This cover closes the rear of a toy robot's arm gearbox and holds the back ends of its shafts; x runs right from the midplane, y backward, z up from the floor. The case's rim lies at y = 80.1 and spans x = -25.28 to 24.78 and z = 41.62 to 90.18, with 2 mm screws at (14, 89.8) and (-17, 89.8) and two through screws from the back shell, whose bosses press at y = 81.5, at (1, 46.5) and (15, 46.5); inside are 2 mm pins at (-3.5, 80.5) and (7.1, 73), ending at y = 80.1 or up to 0.5 later, with gears to y = 78.2, a turning shaft head 5.4 mm across at (11.8, 60), from y = 78.8 to 80.3, under up to 20 N of tooth load, and a motor centred at x = -14 that reaches back to y = 80 and whose face at z = 72 must not rise under 2 N of worm thrust. Behind, at (0, 58), an M2 nut's front face lies at y = 93.8 and must not fall forward, though its screw's tip reaches 93.6, and 100,000 covers are needed a year.

One plate can reach shaft ends, motor and nut, with every feature drawn straight out of a two-part mould. It is ABS, 1.4 mm thick, and stands 0.03 mm inside the case's rim: its outline is 0.15 mm inside that of the case's root, and the case's draft takes up 0.12 mm.

Two 4.2 mm bosses reach in to y = 78.3, just behind the gears, and limit their end play. Their 2.05 mm holes run to y = 80.7, so a pin that is 0.5 mm long still fits. The shaft head turns in a 5.55 mm blind bore in a wider boss; 20 N over 5.4 × 1.5 mm is 2.5 MPa.

A 9 mm wide block overlaps the motor's face by about 2.4 mm, with 0.1 mm of play, and takes the worm's thrust.

On the back a slim post runs to y = 93.1. It ends 0.7 mm from the nut, too near for the nut to leave its pocket, and 0.5 mm clear of the screw's tip. The two lower screws clamp the cover between case and back shell.

CAD program (FreeCAD, mm):

```python
"""Gearbox cover."""

import math
import FreeCAD as App
import Part
from FreeCAD import Vector

FINE_DRAFT = 0.6
PLAY = 0.1
CLEAR_D = 2.3
BOSS_D = 4.4
PIN_D = 2
SLIP = 0.05
LEAD_IN = 0.3
MODULE = 0.5
DOOR_SCREW = (0, 58)
DOOR_SCREW_Y = 99.6
DOOR_SCREW_L = 6
NUT_POST_D, NUT_POST_Y = 2.8, DOOR_SCREW_Y - DOOR_SCREW_L - 0.5  # the post in front of the nut ends clear of the screw's tip
RACK_MODULE = 0.8
OUTPUT_Z = 12
RACK_X = 7
FRAME_Y, FRAME_T, COVER_Y = 67.2, 1.4, 80.1
WORM_AT = (-14, 72.5)
WORM_PITCH_R = 3
ARM_MOTOR_Z = 72
WORM_WHEEL_Z = 80.5
WORM_WHEEL_TEETH, ARM_STEP_Z, MIDDLE_TEETH, CLUTCH_MODULE, CLUTCH_TEETH = 30, 10, 42, 0.6, 36
OUTPUT_AT = (RACK_X + RACK_MODULE * OUTPUT_Z / 2, 60)
CLUTCH_Y = 71.1
CLUTCH_FACE = 3.8
SPRING_SEAT = 2.1
CLUTCH_SPRING_L = 6
GEARBOX = [(-25.4, 41.5, 2), (19, 41.5, 3), (24.9, 56, 6), (24.9, 72, 6), (20, 90.3, 4), (-23, 90.3, 4), (-25.4, 76, 6)]
MOUNT_SCREWS = [(1, 46.5), (15, 46.5)]
COVER_SCREWS = [(14, 89.8), (-17, 89.8)]


def tan(degrees):
    return math.tan(math.radians(degrees))


def polar(r, degrees, centre=(0, 0)):
    return centre[0] + r * math.cos(math.radians(degrees)), centre[1] + r * math.sin(math.radians(degrees))


def bearing(a, b):
    return math.degrees(math.atan2(b[1] - a[1], b[0] - a[0]))


def meet(a, ra, b, rb):
    """The point that lies ra from a and rb from b, left of the way from a to b."""
    d = math.dist(a, b)
    return polar(ra, bearing(a, b) + math.degrees(math.acos((ra * ra + d * d - rb * rb) / (2 * ra * d))), a)


def outline(corners, y, inset=0):
    """A face across y through rounded corners (x, z, radius), drawn in by the inset."""
    points, turns = [Vector(c[0], y, c[1]) for c in corners], []
    for k, (corner, p) in enumerate(zip(corners, points)):
        back, on = (points[k - 1] - p).normalize(), (points[(k + 1) % len(points)] - p).normalize()
        half, r = back.getAngle(on) / 2, corner[2]
        middle = (back + on).normalize()
        centre = p + middle * (r / math.sin(half))
        arc = (p + back * (r / math.tan(half)), centre - middle * r, p + on * (r / math.tan(half)))
        turns.append([centre + (q - centre) * ((r - inset) / r) for q in arc])
    edges = []
    for here, after in zip(turns, turns[1:] + turns[:1]):
        edges.append(Part.Arc(*here).toShape())
        edges.append(Part.LineSegment(here[-1], after[0]).toShape())
    return Part.Face(Part.Wire(edges))


def post(at, d, start, end, draft=0):
    """A round post or hole along y, d across at its start and narrowing by the draft."""
    base, way, length = Vector(at[0], start, at[1]), Vector(0, 1 if end > start else -1, 0), abs(end - start)
    if draft:
        return Part.makeCone(d / 2, d / 2 - length * tan(draft), length, base, way)
    return Part.makeCylinder(d / 2, length, base, way)


def boss(at, d, tip, root):
    """A boss that is d across at its tip and widens toward its root."""
    return post(at, d + 2 * abs(tip - root) * tan(FINE_DRAFT), root, tip, FINE_DRAFT)


def lead_in(at, d, mouth):
    """The chamfer at the mouth of a hole that runs on along y."""
    return post(at, d + 2 * LEAD_IN, mouth, mouth + 1.2 * LEAD_IN, 45)


WORM_WHEEL_AT = (WORM_AT[0] + WORM_PITCH_R + MODULE * WORM_WHEEL_TEETH / 2, WORM_WHEEL_Z)
MIDDLE_AT = meet(WORM_WHEEL_AT, MODULE * (ARM_STEP_Z + MIDDLE_TEETH) / 2, OUTPUT_AT, CLUTCH_MODULE * (ARM_STEP_Z + CLUTCH_TEETH) / 2)
ARM_GEAR_Y = 70.9
ARM_GEAR_STACK = 7.3
ARM_PIN_Y, ARM_PIN_L, ARM_PIN_ROOM = FRAME_Y + 0.9, 12, 0.6  # ISO 2338, which may be 0.5 long
CLUTCH_HEAD_Y = CLUTCH_Y + CLUTCH_FACE - SPRING_SEAT + CLUTCH_SPRING_L
CLUTCH_HEAD_D = 5.4
CLUTCH_HEAD_H = 1.5

inner = ARM_GEAR_Y + ARM_GEAR_STACK + PLAY
cover = outline(GEARBOX, COVER_Y, 0.15).extrude(Vector(0, FRAME_T, 0))
cover = cover.multiFuse([post(at, BOSS_D, COVER_Y, COVER_Y + FRAME_T) for at in COVER_SCREWS]).removeSplitter()

bosses = [boss(at, 4.2, inner, COVER_Y) for at in (WORM_WHEEL_AT, MIDDLE_AT)]
bosses.append(boss(OUTPUT_AT, CLUTCH_HEAD_D + 2.2, inner + 0.3, COVER_Y))
bosses.append(Part.makeBox(9, 2.5, 1.3 - PLAY, Vector(WORM_AT[0] - 6, COVER_Y - 2.5, ARM_MOTOR_Z + PLAY)))  # takes the worm's thrust from the motor's face
bosses.append(boss(DOOR_SCREW, NUT_POST_D, NUT_POST_Y, COVER_Y + FRAME_T))  # keeps the M2 nut behind the cover in its pocket
cover = cover.multiFuse(bosses).removeSplitter()

cover = cover.cut(post(OUTPUT_AT, CLUTCH_HEAD_D + 0.15, inner, CLUTCH_HEAD_Y + CLUTCH_HEAD_H + PLAY))
for at in (WORM_WHEEL_AT, MIDDLE_AT):
    cover = cover.cut(post(at, PIN_D + SLIP, inner, ARM_PIN_Y + ARM_PIN_L + ARM_PIN_ROOM))
    cover = cover.cut(lead_in(at, PIN_D, inner))
for at in (*MOUNT_SCREWS, *COVER_SCREWS):
    cover = cover.cut(post(at, CLEAR_D, COVER_Y, COVER_Y + FRAME_T))

result = cover.removeSplitter()
Part.show(result)
```
